This is half of the middle band of an icosahedral puzzle with 50 mm edges, and the wedge-shaped pieces above and below slide over it with their soles 6.1 mm from the centre plane. A plane through the centre parts it from the other half, with 0.2 mm between them; the solid has a face parallel to the band, and the middle of our half points 45° anticlockwise from a corner of the upper face, seen from above. It plugs on a core block 34 mm wide, 11.8 mm thick and 18 mm long from the parting plane, with a 3 mm high, 90° V tongue along each side, and must stand a 90 N pull outward; the wedges carry 4 × 2 mm magnets, north towards the band, at 30 mm radius every 30°, the first 15° from the parting plane, and the band must hold them at each step, also after a half turn about its own middle line. Quantity: 100 a year.

Black PLA, filament-printed flat on one sliding face, suits 100 a year and needs no mould. The band is 11.8 mm thick, which leaves 0.2 mm to the soles on each side.

The socket is cut right through from top to bottom, so nothing has to be bridged, and its V grooves have 45° walls that print without support. It is 0.1 mm larger than the block all round for glue. The grooved sides give about 515 mm² of bond, so 90 N means only 0.17 MPa of shear. The tongues stop the band from sliding up or down.

Each face has one magnet, south outward, at 30 mm radius and 15° from the parting plane. The upper one is near one end and the lower one near the other, so a half turn brings the same pattern back. The seats are 4.4 mm wide and 2.3 mm deep, which keeps the magnets below the surface. The outer rims are rounded at 0.4 mm, so that passing wedges don't catch.

The part in FreeCAD (millimetres):

```python
"""Band left."""

import FreeCAD as App
import Part
from FreeCAD import Vector
from math import atan, cos, degrees, radians, sin, sqrt

EDGE = 50
BAND = 12  # between the two layer cuts
SLICE_HEADING = -45  # of the other half's middle line, about the upright
CUTS = (-90, -60, 0, 30, 90)  # between the wedges, from this half's middle line; repeated on the other half
GAP = 0.2  # between the flat faces that slide
ROUND = 0.4  # on every rim
FAR = 2 * EDGE  # well outside the solid
TENON_L, TENON_W, TONGUE, GLUE = 18, 34, 3, 0.1
STEP, MAGNET_R = 30, 30
SEAT_D = 4.4
SEAT_H = 2.3
PHI = (1 + sqrt(5)) / 2
INRADIUS = EDGE * PHI**2 / sqrt(12)
DECK = (BAND - GAP) / 2  # the face on which the wedges slide


def icosahedron(less):
    size = EDGE / 2 * (1 - less / INRADIUS)
    corners = [Vector(*p) for a in (-size, size) for b in (-size * PHI, size * PHI)
               for p in ((a, 0, b), (0, b, a), (b, a, 0))]

    def adjacent(p, q):
        return abs((p - q).Length - 2 * size) < 1e-6

    faces = [Part.Face(Part.makePolygon([p, q, r, p]))
             for i, p in enumerate(corners) for j, q in enumerate(corners[:i]) for r in corners[:j]
             if adjacent(p, q) and adjacent(q, r) and adjacent(r, p)]
    solid = Part.makeSolid(Part.Shell(faces))
    return (
        solid
        .rotated(Vector(0, 0, 0), Vector(1, 0, 0), degrees(atan(PHI**-2)))  # the solid on one face
        .rotated(Vector(0, 0, 0), Vector(0, 0, 1), -(SLICE_HEADING + 180))
    )


def blank(less=0):
    """What lies of the solid between a piece's cuts, with every face set back by less."""
    layer = Part.makeBox(FAR, 2 * FAR, 2 * (DECK - less), Vector(GAP / 2 + less, -FAR, less - DECK))
    return layer.common(icosahedron(less)).Solids[0]


def tenon(play=0):
    """A block as thick as the band, with a V tongue on each side."""
    w = TENON_W / 2
    outline = [
        (-w, -DECK), (w, -DECK), (w, -TONGUE), (w + TONGUE, 0), (w, TONGUE),
        (w, DECK), (-w, DECK), (-w, TONGUE), (-w - TONGUE, 0), (-w, -TONGUE),
    ]
    points = [Vector(0, y, z) for y, z in outline]
    profile = Part.Face(Part.makePolygon(points + points[:1]))
    if play:
        profile = profile.makeOffset2D(play, join=2)
    return profile.extrude(Vector(TENON_L, 0, 0))


core = blank(ROUND)
band = core.makeOffsetShape(ROUND, 1e-4, join=0)
band = band.cut(tenon(GLUE))

# One magnet seat in each face of a band, where it centres the wedge next to the parting plane.
for out in (1, -1):
    angle = radians(out * (CUTS[-1] - STEP / 2))
    seat = Part.makeCylinder(
        SEAT_D / 2, SEAT_H,
        Vector(MAGNET_R * cos(angle), MAGNET_R * sin(angle), out * DECK),
        Vector(0, 0, -out),
    )
    band = band.cut(seat)

result = band
Part.show(result)
```
